Four uprights carry the light inner frame that a rover's cover is screwed to, so twelve are made a year. Each stands on the top face of a 20 mm slotted rail, passes a 22 mm square opening in the deck that lies on this rail, and ends under a second such rail 206 mm higher; at both ends an M5 x 12 button screw comes through the rail, its head behind the slot's 1.6 mm lips. On the outer side, 16 mm above the lower rail, it must offer an M5 thread for the cover whose height can be adjusted, and its share of the cover's weight is about 10 N.

Ten newtons ask nothing of the section, so I choose it for its joints. A 20 mm slotted profile passes the 22 mm opening with 1 mm on every side. Its outer slot takes a sliding M5 nut, which gives the cover's screw a thread at 16 mm that can be shifted to suit.

The profile's core is a 4.2 mm hole, the right size for an M5 tap, so both ends are tapped without drilling. The thread is 14 mm deep. A 12 mm screw loses 1.6 mm in the rail's lips and reaches 10.4 mm in, so it tightens before it bottoms.

The length is the full 206 mm between the two rails. The sawn ends must be square, because they keep the post upright. The material is 6063-T6, the usual grade for such profile, and no cross holes are needed.

The part in CadQuery (millimetres):

```python
"""Post. It lies along x, which is the height above the ground: its foot on the lower rail is at x = 265, its upper end at x = 471."""

import cadquery as cq

SPINE = 50
SPINE_Z = 215
BOW_T = 5
RAIL, RAIL_R, SLOT, LIP, SLOT_W, SLOT_SHOULDER, SLOT_DEEP, CORE = 20, 1.5, 6.2, 1.6, 11, 3.3, 6.1, 4.2
RAIL_Z = SPINE_Z + SPINE / 2 + BOW_T + RAIL / 2
END_THREAD = 14
TOP_RAIL_Z = 481  # the inner frame that the cover's side screws go into
DECK_Z = RAIL_Z + RAIL / 2

SLOT_SIDE = [(SLOT / 2, RAIL / 2), (SLOT / 2, RAIL / 2 - LIP), (SLOT_W / 2, RAIL / 2 - LIP), (SLOT_W / 2, RAIL / 2 - SLOT_SHOULDER), (SLOT_W / 2 - SLOT_DEEP + SLOT_SHOULDER, RAIL / 2 - SLOT_DEEP)]
SLOT_OUTLINE = SLOT_SIDE + [(-a, b) for a, b in SLOT_SIDE[::-1]]

start, end = DECK_Z, TOP_RAIL_Z - RAIL / 2

rail = (
    cq.Workplane("YZ", origin=(start, 0, 0))
    .rect(RAIL, RAIL)
    .extrude(end - start)
    .edges("|X")
    .fillet(RAIL_R)
)

slot = cq.Workplane("YZ", origin=(start, 0, 0)).polyline(SLOT_OUTLINE).close().extrude(end - start)
for angle in (0, 90, 180, 270):
    rail = rail.cut(slot.rotate((0, 0, 0), (1, 0, 0), angle))

rail = (
    rail.faces(">X").workplane(origin=(end, 0, 0)).hole(CORE)
    .faces(">X").workplane(origin=(end, 0, 0)).hole(5, END_THREAD)
    .faces("<X").workplane(origin=(start, 0, 0)).hole(5, END_THREAD)
)

result = rail
```
